The first reduction in a model servo runs fast and lightly loaded, close to the pilot's ear on the bench, so it should be quiet.

Requirements, in mm from the wheel's underside:
- Mesh with a brass motor pinion: 9 teeth, module 0.3, 20°, shift +0.5, tip 3.55, at 9.0 centres. Ratio 51:9.
- The centres may close by 0.04 through tolerance and play; the mesh must not bind.
- Carry 0.03 N m at stall and turn at 2,260 rpm.
- Drive a brass pinion through its knurled spigot, 2.75 across with the knurl's crests another 0.1 over, and 1.1 long, with the pinion's teeth as a shoulder above.
- Fixed deck at -0.4; another wheel passes over at 1.4.
- Greased; -10 to 45 °C; 20,000 a year.

Acetal runs quietly on brass and needs little grease, and the load is small: 0.03 N m at a 7.65 mm pitch radius is 4 N. A plain moulded disc is enough.

It has 51 teeth of module 0.3. The pinion's shift of +0.5 is balanced by -0.5 here, which keeps the centres at 9.0 mm. The teeth are thinned by 0.06 mm. If the centres close by 0.04 mm they lose 2 × 0.04 × tan 20° = 0.03 mm, so the mesh still runs free.

The face is 1.1 mm, the length of the spigot, and leaves 0.3 mm under the wheel above. The bore is 2.72 mm, 0.03 mm under the spigot and 0.13 mm under the crests of its knurl. The knurl bites into the plastic and carries the torque, with no key or glue. A chamfer on the upper side leads the spigot in.

CAD program (FreeCAD, mm):

```python
"""First wheel."""

import math
import FreeCAD as App
import Part
from FreeCAD import Vector

LEAD_IN = 0.3
CHAMFER = 0.15
FIRST_WHEEL = dict(module=0.3, teeth=51, pressure_angle=20, shift=-0.5, tip_d=15.6, form_d=14.6, backlash=0.06)
FIRST_FACE = 1.1
SPIGOT_D = 2.75
KNURL_PRESS = 0.03
FLIP = App.Rotation(Vector(1, 0, 0), 180)


def polar(radius, degrees):
    return Vector(radius * math.cos(math.radians(degrees)), radius * math.sin(math.radians(degrees)), 0)


def gear_outline(module, teeth, pressure_angle, shift, tip_d, form_d, backlash):
    """Involute teeth, and roots that are one arc from flank to flank. A wheel has a tooth on +x."""
    pitch, pitch_r, form_r = 360 / teeth, module * teeth / 2, form_d / 2
    base_r = pitch_r * math.cos(math.radians(pressure_angle))
    thickness = module * (math.pi / 2 + 2 * shift * math.tan(math.radians(pressure_angle))) - backlash

    def roll(r):
        return math.sqrt(max((r / base_r) ** 2 - 1, 0))

    def half_angle(r):
        return math.degrees(thickness / (2 * pitch_r) + roll(pitch_r) - math.atan(roll(pitch_r)) - roll(r) + math.atan(roll(r)))

    foot, tip = roll(form_r), roll(tip_d / 2)
    flank = [base_r * math.hypot(1, foot + (tip - foot) * k / 5) for k in range(6)]

    # The root arc leaves the flank at its tangent; root_r is the radius at the arc's lowest point
    half_gap = math.radians(pitch / 2 - half_angle(form_r))
    turn = math.pi / 2 - math.atan(foot) - half_gap
    root_r = form_r * (math.cos(half_gap) - math.sin(half_gap) * math.tan(turn / 2))

    edges = []
    for tooth in range(teeth):
        at = pitch * tooth
        rising = [polar(r, at - half_angle(r)) for r in flank]
        falling = [polar(r, at + half_angle(r)) for r in reversed(flank)]
        next_foot = polar(form_r, at + pitch - half_angle(form_r))
        for points in (rising, falling):
            curve = Part.BSplineCurve()
            curve.interpolate(points)
            edges.append(curve.toShape())
            if points is rising:
                edges.append(Part.LineSegment(rising[-1], falling[0]).toShape())
        edges.append(Part.Arc(falling[-1], polar(root_r, at + pitch / 2), next_foot).toShape())
    return Part.Face(Part.Wire(edges))


def socket(diameter, depth):
    """A hole along +z with a lead-in at its mouth."""
    r = diameter / 2
    mouth = Part.makeCone(r + CHAMFER, r, LEAD_IN)
    return mouth.fuse(Part.makeCylinder(r, depth - LEAD_IN, Vector(0, 0, LEAD_IN)))


wheel = gear_outline(**FIRST_WHEEL).extrude(Vector(0, 0, FIRST_FACE))
hole = socket(SPIGOT_D - KNURL_PRESS, FIRST_FACE)
hole.Placement = App.Placement(Vector(0, 0, FIRST_FACE), FLIP)

result = wheel.cut(hole)
Part.show(result)
```
